This piece carries the flow through a small metering valve, from left to right, and holds everything else. Heights are from the mounting base.

- Ends: face seal 1/4 male, axis at 11.2 mm, 56.9 mm over the beads, bore 4.6 mm; 15.5 mm free behind each bead.
- Base: two 10-32 holes, 6.4 mm deep, on a 25.4 mm circle at 45°.
- Needle, shut: 1.45 mm across at 9.7 mm, tip at 5.0 mm. Its 8.47 mm guide land spans 12.9 to 16.9 mm and rises 4.13 mm.
- Gasket: 18 mm outside, 16 mm inside, underside at 29.2 mm.
- Ring above it: 15.45 mm pilot, 15.1 mm sleeve reaching down to 22.46 mm.
- Clamping nut: 7/8-28 thread, lower end at 21.6 mm, 8 kN.

Full flow needs a 0.42 mm² opening at the needle. Expect clean gas, vacuum, 48 bar and 315 °C bake-out. Users must see the flow direction. We need 3,000 a year.

Clean gas and bake-out call for 316. At 3,000 a year I saw flat bar and turn the ends, neck and bores, with no forging die to pay for.

The block is 25.4 mm square, which leaves 15.75 mm behind each bead. Orifice, 8.5 mm needle guide and 15.5 mm ring register share one axis and are cut in one holding, because the needle has only 0.03 mm of play. The register's floor lies 0.46 mm below the sleeve.

Both passages are 2.5 mm, over ten times the needle's opening in area. The outlet runs level, just under the land. The inlet must pass below the orifice, at 6.2 mm on the centre line. A level hole there would miss the port's bore by 1.45 mm, so it slopes at 11°. The orifice drilling runs on to 4.0 mm to clear the needle's tip.

The neck thread has a relief at its root for the tool. An arrow engraved on the front shows the flow.

The model, in build123d:

```python
"""Body."""

from math import cos, radians, sin, tan
from build123d import *

PORT_THREAD = 14.29
NECK_THREAD = 22.23
BASE_THREAD = 4.83
EDGE = 0.3
POINT = 118  # angle of the drill points
SLOPE = tan(radians(90 - POINT / 2))
MARK = 0.15  # depth of the engraved 90 degree lines
BLOCK, BLOCK_H, LENGTH, PORT_Z = 25.4, 21, 56.9, 11.2
PORT_D, PORT_DEPTH, NOSE_D, NOSE_L, NOSE_EDGE = 4.6, 9, 12.2, 4.8, 0.5  # face seal 1/4 male
PORT_RELIEF, PORT_ROOT = 2.4, 1.3
BEAD_D, BEAD_H, BEAD_R = 7.85, 0.4, 1  # face seal 1/4 male
ARROW_Z, ARROW_TAIL, ARROW_NECK, ARROW_TIP, ARROW_W, ARROW_HEAD = 13.2, -4, 5.6, 7.8, 1.8, 3.4
NECK_Z, NECK_RELIEF_D, NECK_RELIEF = 29.6, 20.8, 1.6
RECESS_D, RECESS, REGISTER_D, REGISTER = 18.5, 0.4, 15.5, 7.2
GUIDE_D, GUIDE_LEAD, SEAT_Z, ORIFICE_D, ORIFICE_END = 8.5, 0.5, 9.7, 1.45, 4  # the orifice runs on under the needle's tip
PASSAGE_D, INLET_ANGLE, INLET_Z, INLET_PAST = 2.5, 11, 6.2, 1.2  # the inlet passes under the seat
BASE_CIRCLE, BASE_DEPTH, BASE_DRILL, BASE_DRILL_DEPTH = 25.4, 6.4, 4.05, 10
FACE_X = LENGTH / 2 - BEAD_H
HANDLE_D = 25.9
GASKET_Z = NECK_Z - RECESS  # the floor of its recess
RAMP = (PORT_THREAD - NOSE_D) / 2
END = [(NOSE_D / 2 - NOSE_EDGE, FACE_X), (NOSE_D / 2, FACE_X - NOSE_EDGE), (NOSE_D / 2, LENGTH / 2 - NOSE_L),
       (PORT_THREAD / 2, LENGTH / 2 - NOSE_L - RAMP), (PORT_THREAD / 2, BLOCK / 2 + PORT_RELIEF + RAMP),
       (NOSE_D / 2, BLOCK / 2 + PORT_RELIEF), (NOSE_D / 2, BLOCK / 2 + PORT_ROOT), (PORT_THREAD / 2, BLOCK / 2)]
NECK = [(NECK_RELIEF_D / 2, NECK_Z), (NECK_THREAD / 2, NECK_Z - 0.7), (NECK_THREAD / 2, BLOCK_H + NECK_RELIEF + 0.8),
        (NECK_RELIEF_D / 2, BLOCK_H + NECK_RELIEF), (NECK_RELIEF_D / 2, BLOCK_H)]
CHAMBER = [(RECESS_D / 2, NECK_Z), (RECESS_D / 2, GASKET_Z), (REGISTER_D / 2, GASKET_Z), (REGISTER_D / 2, GASKET_Z - REGISTER),
           (GUIDE_D / 2 + GUIDE_LEAD, GASKET_Z - REGISTER), (GUIDE_D / 2, GASKET_Z - REGISTER - GUIDE_LEAD), (GUIDE_D / 2, SEAT_Z)]
ARROW = [(ARROW_TAIL, ARROW_W / 2), (ARROW_NECK, ARROW_W / 2), (ARROW_NECK, ARROW_HEAD / 2), (ARROW_TIP, 0),
         (ARROW_NECK, -ARROW_HEAD / 2), (ARROW_NECK, -ARROW_W / 2), (ARROW_TAIL, -ARROW_W / 2)]
BASE_HOLES = [(s * BASE_CIRCLE / 2 * cos(radians(45)), s * BASE_CIRCLE / 2 * sin(radians(45))) for s in (1, -1)]
UP = (Align.CENTER, Align.CENTER, Align.MIN)


def turned(outline, plane=Plane.XZ, mode=Mode.ADD):
    """Revolves an outline, closed to the axis at both ends, about the plane's upright axis."""
    ends = [(0, z) for r, z in (outline[-1], outline[0]) if r]
    with BuildSketch(plane) as section:
        Polygon(*outline, *ends, align=None)
    revolve(section.sketch, Axis(plane.origin, plane.y_dir), mode=mode)


def drilled(d, mouth, apex):
    """The outline of a hole that ends in the drill's point."""
    return [(d / 2, mouth), (d / 2, apex + d / 2 * SLOPE * (1 if mouth > apex else -1)), (0, apex)]


def radial(radius, z, turn=0):
    """A place on a cylinder, so many degrees from the front, with its own z pointing outward."""
    return Rot(0, 0, turn) * Pos(0, -radius, z) * Rot(90, 0, 0)


def cross_hole(d, z, turn=0):
    with Locations(radial(0, z, turn)):
        Cylinder(d / 2, HANDLE_D, align=UP, mode=Mode.SUBTRACT)


def engrave(start, end, normal):
    """A straight V line between two points of a face."""
    way = Vector(end) - Vector(start)
    with BuildSketch(Plane(start, x_dir=normal, z_dir=way)) as vee:
        Polygon((-MARK, 0), (MARK, 2 * MARK), (MARK, -2 * MARK), align=None)
    extrude(vee.sketch, way.length, dir=way, mode=Mode.SUBTRACT)


with BuildPart() as body:
    Box(BLOCK, BLOCK, BLOCK_H, align=UP)
    chamfer(body.edges().filter_by(Axis.Z) + body.edges().group_by(Axis.Z)[0], EDGE)
    turned(NECK)
    for side in (-1, 1):
        port = Plane((0, 0, PORT_Z), x_dir=(0, -side, 0), z_dir=(0, 0, 1))
        turned(END, port)
        with Locations(Location((side * (LENGTH / 2 - BEAD_R), 0, PORT_Z), (0, 90, 0))):
            Torus(BEAD_D / 2, BEAD_R)
        turned(drilled(PORT_D, LENGTH / 2, FACE_X - PORT_DEPTH - PORT_D / 2 * SLOPE), port, Mode.SUBTRACT)
    turned(CHAMBER, mode=Mode.SUBTRACT)
    turned(drilled(ORIFICE_D, SEAT_Z, ORIFICE_END), mode=Mode.SUBTRACT)
    cross_hole(PASSAGE_D, PORT_Z, 90)
    inlet = Plane((0, 0, INLET_Z), x_dir=(0, 1, 0), z_dir=(sin(radians(INLET_ANGLE)), 0, cos(radians(INLET_ANGLE))))
    turned(drilled(PASSAGE_D, FACE_X, -INLET_PAST - PASSAGE_D / 2 * SLOPE), inlet, Mode.SUBTRACT)
    for x, y in BASE_HOLES:
        turned([(BASE_THREAD / 2, 0), (BASE_THREAD / 2, BASE_DEPTH), *drilled(BASE_DRILL, BASE_DEPTH, BASE_DRILL_DEPTH)],
               Plane((x, y, 0), x_dir=(1, 0, 0), z_dir=(0, -1, 0)), Mode.SUBTRACT)
    corners = [(x, -BLOCK / 2, ARROW_Z + z) for x, z in ARROW]  # flow arrow
    for start, end in zip(corners, corners[1:] + corners[:1]):
        engrave(start, end, (0, -1, 0))

result = body.part
```
